- Holds an encoder's light source under a glass code disc and carries the circuit board above it.
- Datum: the motor bracket's rear face and the shaft axis; heights run rearward.
- Bracket: a rim of 28.6 inside diameter centres the part; M2 threads at 12 radius, 45 and 225 degrees.
- Board: 30 across, underside at 11.4, held by two M2 x 16 screws down to those threads.
- Code disc: 19 across, from 8 to 9, turning at up to 6,000 rpm. Its hub is 7.5 across lower down.
- LED: can 5.4 across, at 8 radius and 270 degrees, foot at 2.8. Two 0.5 leads, 2.54 apart, run outward below it and rise at 12.4 radius into a socket under the board.
- The LED must stay in place when the board is pulled off.
- Next to a hot motor; the beam must not wander.
- 60,000 a year.

Light source and board must keep their places when hot, so I mould both supports in one piece of PPS-GF40, which stays stiff and stable there.

A 28.4 disc, 1.5 thick, drops into the bracket's rim. Two posts rise to 11.4 with 2.5 bores, so the board's own screws clamp board and base together. The posts are 4 wide radially and 6.5 along the rim: their inner faces stay at 10 from the axis, 0.5 clear of the disc. Two plain 3 mm rests support the board at the other quarters.

The LED stands in a cradle of 5.6 bore with 0.9 walls, open toward the rim. Its seat, 1.3 high, is narrow enough to pass between the leads, which run out beside it. The can is glued into the cradle with heat-resistant epoxy: with 0.2 of play it would otherwise tilt, and come up with the socket when the board is pulled off. A guide near the rim, 4.5 high, keeps the leads in line with the socket, so the board can be plugged on blind.

The centre hole is 8.4, with 0.45 of air round the hub. A flat on the rim takes the gate, so its stub cannot touch the bracket.

The part in FreeCAD (millimetres):

```python
"""Encoder base."""

import math
import FreeCAD as App
import Part
from FreeCAD import Vector

PLASTIC_DRAFT = 1
BRACKET_AT = 65
BRACKET_T = 3
COVER_AT = BRACKET_AT + BRACKET_T
TRACK_R = 8
BASE_D, BASE_T, BASE_HOLE = 28.4, 1.5, 8.4
BASE_GATE_Y = 13.4  # a flat on the rim keeps the gate's stub off the bracket
POST_R = 12
POST_ANGLE = 45
POST = (4, 6.5)
POST_BORE = 2.5
REST_ANGLE, REST_D = 135, 3
BOARD_AT = 79.4
LED_D = 5.4
LED_SEAT = 1.3
LED_LEAD = 0.5
LED_PITCH = 2.54
LED_LEAD_R = 12.4
LED_WALL, LED_WALL_H, LED_PLAY, LED_GUIDE_H = 0.9, 3, 0.2, 4.5

Z = Vector(0, 0, 1)


def polar(r, angle):
    return r * math.cos(math.radians(angle)), r * math.sin(math.radians(angle))


def pinwheel(point, count=4):
    """A point and its like, turned evenly about the axis."""
    r, angle = math.hypot(*point), math.degrees(math.atan2(point[1], point[0]))
    return [polar(r, angle + 360 * k / count) for k in range(count)]


def inset(height, draft):
    """How far a drafted wall leans in over its height."""
    return height * math.tan(math.radians(draft))


POSTS = pinwheel(polar(POST_R, POST_ANGLE), 2)
RESTS = pinwheel(polar(POST_R, REST_ANGLE), 2)
POST_H = BOARD_AT - COVER_AT


def post_bores():
    r = POST_BORE / 2
    top = r - inset(POST_H, PLASTIC_DRAFT / 2)
    return [Part.makeCone(r, top, POST_H, Vector(x, y, 0)) for x, y in POSTS]


def slot(r, z):
    """A slot's outline about the X axis at POST_R, long across the radius."""
    c = (POST[1] - POST[0]) / 2
    x = POST_R
    a, b = Vector(x + r, c, z), Vector(x - r, c, z)
    d, e = Vector(x - r, -c, z), Vector(x + r, -c, z)
    return Part.Wire([
        Part.Arc(a, Vector(x, c + r, z), b).toShape(),
        Part.LineSegment(b, d).toShape(),
        Part.Arc(d, Vector(x, -c - r, z), e).toShape(),
        Part.LineSegment(e, a).toShape(),
    ])


def lead_guide(stem, wall, y_in, y_mid, y_out):
    """A drafted T: its stem toward the axis, its inner corners rounded by the draft."""
    lean = inset(LED_GUIDE_H, PLASTIC_DRAFT / 2)
    low, high = BASE_T, BASE_T + LED_GUIDE_H

    def quad(*points):
        return Part.Face(Part.makePolygon(list(points) + [points[0]]))

    faces, top_edges, ends = [], [], []
    for side, start in ((1, 180), (-1, 270)):
        a = Vector(side * stem / 2, y_in, low)
        v = Vector(side * stem / 2, y_mid, low)
        c = Vector(side * wall / 2, y_mid, low)
        d = Vector(side * wall / 2, y_out, low)
        a_top = Vector(side * (stem / 2 - lean), y_in - lean, high)
        v_top = Vector(side * (stem / 2 - lean), y_mid, high)
        w_top = Vector(side * stem / 2, y_mid - lean, high)
        c_top = Vector(side * (wall / 2 - lean), y_mid - lean, high)
        d_top = Vector(side * (wall / 2 - lean), y_out + lean, high)
        faces += [quad(a, v, v_top, a_top), quad(v, c, c_top, w_top), quad(c, d, d_top, c_top)]

        corner = Part.makeCone(0, lean, LED_GUIDE_H, v, Z, 90)
        corner.rotate(v, Z, start)
        faces += [f for f in corner.Faces if isinstance(f.Surface, Part.Cone)]

        k = lean * math.sqrt(0.5)
        middle = Vector(side * (stem / 2 - k), y_mid - k, high)
        top_edges += [
            Part.LineSegment(a_top, v_top).toShape(),
            Part.Arc(v_top, middle, w_top).toShape(),
            Part.LineSegment(w_top, c_top).toShape(),
            Part.LineSegment(c_top, d_top).toShape(),
        ]
        ends.append((a, v, c, d, a_top, d_top))

    right, left = ends
    faces.append(quad(left[0], right[0], right[4], left[4]))
    faces.append(quad(right[3], left[3], left[5], right[5]))
    faces.append(quad(*right[:4], *reversed(left[:4])))
    top_edges.append(Part.LineSegment(left[4], right[4]).toShape())
    top_edges.append(Part.LineSegment(right[5], left[5]).toShape())
    faces.append(Part.Face(Part.Wire(Part.sortEdges(top_edges)[0])))
    return Part.makeSolid(Part.makeShell(faces))


cradle, between = LED_D + LED_PLAY, LED_PITCH - LED_LEAD - LED_PLAY
opening = LED_PITCH + 2 * LED_LEAD

base = Part.makeCylinder(BASE_D / 2, BASE_T)
base = base.cut(Part.makeBox(2 * BASE_D, BASE_D, 3 * BASE_T, Vector(-BASE_D, BASE_GATE_Y, -BASE_T)))

lean = inset(POST_H - BASE_T, PLASTIC_DRAFT / 2)
post = Part.makeLoft([slot(POST[0] / 2, BASE_T), slot(POST[0] / 2 - lean, POST_H)], True, True)
posts = [post.rotated(Vector(0, 0, 0), Z, POST_ANGLE + turn) for turn in (0, 180)]
rests = [
    Part.makeCone(REST_D / 2, REST_D / 2 - lean, POST_H - BASE_T, Vector(x, y, BASE_T))
    for x, y in RESTS
]

# the LED's cradle, open toward the rim for its leads
led_at = Vector(0, -TRACK_R, BASE_T)
led_cradle = Part.makeCylinder(cradle / 2 + LED_WALL, LED_WALL_H, led_at)
led_cradle = led_cradle.cut(Part.makeCylinder(cradle / 2, LED_WALL_H, led_at))
led_cradle = led_cradle.cut(
    Part.makeBox(opening, cradle, LED_WALL_H, Vector(-opening / 2, -TRACK_R - cradle, BASE_T))
)

# the LED's seat
seat_l = LED_LEAD_R - TRACK_R + (cradle + LED_WALL) / 2
led_seat = Part.makeBox(between, seat_l, LED_SEAT, Vector(-between / 2, -LED_LEAD_R, BASE_T))

# holds the leads in line with their socket
half_lead = (LED_LEAD + LED_PLAY) / 2
guide = lead_guide(
    between,
    opening,
    -LED_LEAD_R + half_lead,
    -LED_LEAD_R - half_lead,
    -LED_LEAD_R - half_lead - LED_WALL,
)

base = base.multiFuse(posts + rests + [led_cradle, led_seat, guide]).removeSplitter()
base = base.cut(Part.makeCylinder(BASE_HOLE / 2, BASE_T))
for bore in post_bores():
    base = base.cut(bore)

result = base.removeSplitter()
Part.show(result)
```
